A fitter who wires a busway breaker unit stands in front of its open door, and the printed text for the job belongs on the inside of that door. The surface is flat, powder-coated steel; with x from the box's line end and y from its centre line, rivet heads of 3.5 mm stand up at x 278 and 412, y ±27, the handle's moving parts stay below x 255, and the box's sides come up at y ±120. Nothing loads or rubs it, the room is dry, and 1,500 are used a year.

The rivet heads limit the label's length. Between them there are 134 − 3.5 = 130.5 mm, so the label is 127 mm long and lies flat with 1.75 mm to spare at each end. Across the door it measures 147 mm, which leaves 47 mm to each side of the box.

Sticky card 0.3 mm thick is enough, since the room is dry and nothing touches the label. The adhesive also saves holes in the door. A steel-rule die cuts the outline in one stroke, and such a die is cheap enough for 1,500 a year. The corners have a radius of 0.5 mm.

The model, in build123d:

```python
"""Door label, drawn about its own middle, which lies at x 345, y 0 on the door; z rises from the glued face."""

from build123d import *

LABEL = 0.3
DOOR_LABEL = (127, 147)


def block(xs, ys, z0, z1, mode=Mode.ADD, taper=0, r=0):
    """A rectangle at z0, drawn to z1."""
    with BuildSketch(Plane.XY.offset(z0)) as plan:
        with Locations((sum(xs) / 2, sum(ys) / 2)):
            Rectangle(abs(xs[1] - xs[0]), abs(ys[1] - ys[0]))
        if r:
            fillet(plan.vertices(), r)
    extrude(plan.sketch, z1 - z0, taper=taper, mode=mode)


def span(middle, size):
    return middle - size / 2, middle + size / 2


def make_label(length, width):
    with BuildPart() as label:
        block(span(0, length), span(0, width), 0, LABEL, r=0.5)
    return label.part


result = make_label(*DOOR_LABEL)
```
